The flight controller's sensors must not feel the rotors, which shake the frame at 57 Hz in hover and 82 Hz at full speed. Four soft damper balls isolate it, and we need the frame between balls and board.

Set the datum at the centre of the frame's lower face. The dampers come up at (±19, ±23). Each has a 5 mm neck with a groove for a 1.6 mm sheet, and its head then stands 1.2 mm proud. Each gives 0.2 N/mm. The board is 60 × 60 × 1.6 mm, with 2.7 mm holes at (±26.5, ±26.5), and must clear the damper heads.

Aim for about 30 Hz. That allows some 22 g on the dampers, so keep your part under 5 g. Radios stand nearby: stay within ±38 mm. One goes into each aircraft, 100 a year.

Stiffness and lightness matter more than strength here. Four dampers give 800 N/m together, and at 30 Hz that carries 800 / (2π × 30)² = 0.0225 kg, or 22.5 g. The frame weighs about 3.6 g in sintered PA12.

It is a 60 × 60 mm plate, the board's own outline, and 1.6 mm thick because the damper grooves grip that. A 44 × 32 mm opening takes out the middle and leaves a closed ring, with 4.8 mm between the opening and the 5 mm damper holes.

Four posts, 5.2 mm across, lift the board to 5 mm, which leaves 2.2 mm above the damper heads. Their 1.7 mm pilots take 2.2 × 6.5 mm thread-forming screws. Under a 1.6 mm board these reach 4.9 mm down, just short of the lower face.

CAD program (build123d, mm):

```python
"""Controller cradle."""

from build123d import *

SMALL_PILOT = 1.7
TRAY_T = 1.6
FC_BOARD = (60, 60)
FC_HOLES = [(x, y) for x in (-26.5, 26.5) for y in (-26.5, 26.5)]
DAMPERS = [(x, y) for x in (-19, 19) for y in (-23, 23)]
CRADLE_H = 5
DAMPER_NECK = 5
CUT = Mode.SUBTRACT


def posts(spots, d, z0, z1, mode=Mode.ADD):
    """Upright bosses or holes."""
    add([Solid.make_cylinder(d / 2, z1 - z0, Plane((x, y, z0))) for x, y in spots], mode=mode)


def block(xs, ys, zs, r=0, mode=Mode.ADD):
    """A pad or pocket between limits, with upright corners of radius r."""
    xs, ys, zs = sorted(xs), sorted(ys), sorted(zs)
    box = Solid.make_box(xs[1] - xs[0], ys[1] - ys[0], zs[1] - zs[0], Plane((xs[0], ys[0], zs[0])))
    add(box.fillet(r, box.edges().filter_by(Axis.Z)) if r else box, mode=mode)


def about(width, middle=0):
    return middle - width / 2, middle + width / 2


with BuildPart() as p:
    block(about(FC_BOARD[0]), about(FC_BOARD[1]), (0, TRAY_T), 3)
    block(about(44), about(32), (0, TRAY_T), 6, CUT)
    posts(FC_HOLES, 5.2, 0, CRADLE_H)
    posts(FC_HOLES, SMALL_PILOT, 0, CRADLE_H, CUT)
    posts(DAMPERS, DAMPER_NECK, 0, TRAY_T, CUT)

result = p.part
```
